A cart's gear reducer hangs on the wheel shaft, and this part stops it from turning. Datum is the reducer's side face at the shaft's axis. There are eight M12 threads on a 142 mm circle, the first at 22.5 degrees, and the 70 mm hollow shaft stands 15 mm proud. Straight above, 170 mm from the axis, a tubular boss with a 91.5 mm spigot holds a rubber bush, whose middle lies 32 mm off the face. The brake turns the reducer with 1,520 N m, so 8.9 kN acts sideways at the bush. A bearing cover comes within 29 mm of the face, and the floor is 150 mm below the axis. Make 200 a year.

The gap to the bearing cover calls for something flat. A 12 mm plate of S355 leaves 17 mm, and the laser cuts its whole outline and all the holes.

The bush sits 26 off the plate's mid-plane, so the 8.9 kN twists the arm with 232 N m besides bending it. Just below the boss's hole the plate is about 137 wide. Twist gives 3 x 232,000/(137 x 12²) = 35 MPa there, and bending 11.

That is why the outline is broad: a 92 radius round the shaft and 58 round the boss, joined by tangents. The lower edge stays 58 above the floor. An 80 hole clears the turning shaft by 5 all round. The worst M12 takes 1,520/(8 x 0.071) = 2.7 kN from the torque and 8.9/8 = 1.1 kN from the side force, 3.8 kN in shear.

The boss is welded into a 92 hole. Its bore is finished afterwards, so the weld can't spoil the bush's fit.

The part in build123d (millimetres):

```python
"""Torque arm."""

import math
from build123d import *

HOLLOW_D = 70
REDUCER_PCD, ARM_BOLTS = 142, 8
ARM_T, ARM_L = 12, 170
ARM_BOSS_SPIGOT = 92
CLEAR = {3: 3.4, 4: 4.5, 5: 5.5, 6: 6.6, 8: 9, 10: 11, 12: 13.5, 16: 17.5}


def polar(d, count, start=0):
    return [(d / 2 * math.cos(a), d / 2 * math.sin(a)) for a in (math.radians(start + 360 * k / count) for k in range(count))]


def flipped(points):
    return [(-x, y) for x, y in points]


def holes(d, points):
    """Through holes along z."""
    with Locations(*points):
        Hole(d / 2)


hub, eye = 92, 58
with BuildPart() as arm:
    lean = math.asin((hub - eye) / ARM_L)
    with BuildSketch():
        Circle(hub)
        with Locations((0, ARM_L)):
            Circle(eye)
        flank = [(r * math.cos(lean), y + r * math.sin(lean)) for r, y in ((hub, 0), (eye, ARM_L))]
        Polygon(*flank, *flipped(flank)[::-1], align=None)
    extrude(amount=ARM_T)
    holes(HOLLOW_D + 10, [(0, 0)])
    holes(CLEAR[12], polar(REDUCER_PCD, ARM_BOLTS, 22.5))
    holes(ARM_BOSS_SPIGOT, [(0, ARM_L)])

result = arm.part
```
